A satellite receiver with a built-in compass rides on a thin mast above a patrol robot. One part has to join the two.

- Datum: the plane of the receiver's underside, with depths downward.
- The receiver weighs 35 g. It stands on a flat round foot, 30 mm across, and is held by adhesive tape.
- The mast is an upright carbon-fibre rod, 4 mm in diameter, whose end lies 2 mm below the datum. It must not turn in the joint, or the compass loses its heading.
- Nothing magnetic may be used this close to the compass.
- Knocks of 5 g; sun and showers.
- 200 a year.

With the compass right above it, steel is out. The plate is turned from 6061 aluminium bar and anodised black for the weather.

The disc is 30 mm across, which gives the tape the receiver's whole foot, and 3 mm thick. Below it an 8 mm boss runs on for another 6 mm. With its end 2 mm below the top, the rod sits 7 mm deep in disc and boss. That gives epoxy π x 4 x 7 = 88 mm² to hold on to. In a 5 g knock the receiver pulls with only 0.035 x 9.81 x 5 = 1.7 N, so the length is there to keep the plate square and stop it turning.

The bore is 4.1 mm, which leaves a thin film of glue. It goes right through, so air and spare glue can escape as the rod is pushed in.

Disc, boss and bore are turned in one chucking before the part is cut off, so the top is square to the mast. Outer edges on the underside are broken by 0.5 mm.

The model, in build123d:

```python
"""Mast plate."""

from build123d import *

LEAD_IN = 0.5
ROD_HOLE = 4.1
MAST_PLATE_D = 30
MAST_PLATE_T = 3
MAST_BOSS_D = 8
MAST_BOSS_L = 6
DOWN = (Align.CENTER, Align.CENTER, Align.MAX)


def circles_at(part, z, *diameters):
    return [e for e in part.edges().filter_by(GeomType.CIRCLE) if abs(e.arc_center.Z - z) < 0.01 and any(abs(2 * e.radius - d) < 0.01 for d in diameters)]


with BuildPart() as plate:
    Cylinder(MAST_PLATE_D / 2, MAST_PLATE_T, align=DOWN)
    Cylinder(MAST_BOSS_D / 2, MAST_PLATE_T + MAST_BOSS_L, align=DOWN)
    chamfer(circles_at(plate, -MAST_PLATE_T, MAST_PLATE_D) + circles_at(plate, -MAST_PLATE_T - MAST_BOSS_L, MAST_BOSS_D), LEAD_IN)
    Hole(ROD_HOLE / 2)

result = plate.part
```
